An M24 rod runs through a robot's elbow and clamps it with 220 kN. At each end, its 36 mm hexagon nut, 24 high, needs this piece to press on a hollow journal of 60 mm diameter and 25 mm bore. Take the journal's end face as zero. A bearing's inner ring sits on the journal, flush with that face, and this piece must keep it from moving outward. The rod's end stands at 37. On one side a rotating shaft seal of 72 mm bore occupies the space from 0 to 10 and needs a surface to run on. A cap with a bore of 66 mm, 27 deep, must close over nut and rod and come off with a puller. The hall is dusty. Each robot takes two, so 1,000 a year.

Four jobs share one turned ring. Its rim is 72 mm across and 11.5 long, enough for the 10 mm wide seal; this land is ground, because a turning lead would pump grease past the lip.

Behind the rim the diameter drops to 66.1, and the cap is pressed on there over 8.5 mm. With its mouth at 11.5 the cap's floor comes to 38.5, just clear of the rod at 37.

The nut sits in a 54 mm recess, which leaves room for a socket, on a floor 7 mm thick. The chamfers on nut and hole leave about 310 mm² of contact, where the pressure is 220,000 / 310 = 710 MPa, so mild steel would sink in; heat-treated 42CrMo4 holds. The floor rests directly on the journal and is squeezed rather than bent. The rim reaches 6 mm past the journal all round, and so holds the bearing's ring. The rod's hole is 25 mm.

The model, in FreeCAD:

```python
"""Thrust washer. It bears on the journal's end; on one side of the elbow a shaft seal runs on its rim."""

import FreeCAD as App
import Part
from FreeCAD import Vector

LEAD_IN = 0.8
CAP_PRESS = 0.1
ELBOW_CAP_SEAT = 11.5
THROUGH_BORE = 25
NUT_SEAT = 7
steps = [(72, 0, ELBOW_CAP_SEAT), (66 + CAP_PRESS, ELBOW_CAP_SEAT, 20)]
bores = [(THROUGH_BORE, 0, NUT_SEAT), (54, NUT_SEAT, 20)]
edge = LEAD_IN


def cylinders(rows):
    return [Part.makeCylinder(d / 2, z1 - z0, Vector(0, 0, z0)) for d, z0, z1 in rows]


body, cap = cylinders(steps)
part = body.fuse(cap)
for bore in cylinders(bores):
    part = part.cut(bore)
part = part.removeSplitter()

# The two inside corners, at the foot of the upper step and of the upper bore, stay sharp
inside = [(steps[1][0] / 2, ELBOW_CAP_SEAT), (bores[1][0] / 2, NUT_SEAT)]
corners = [
    e for e in part.Edges
    if isinstance(e.Curve, Part.Circle)
    and not any(abs(e.Curve.Radius - r) < 0.01 and abs(e.Curve.Center.z - z) < 0.01 for r, z in inside)
]
part = part.makeChamfer(edge, corners)

result = part
Part.show(result)
```
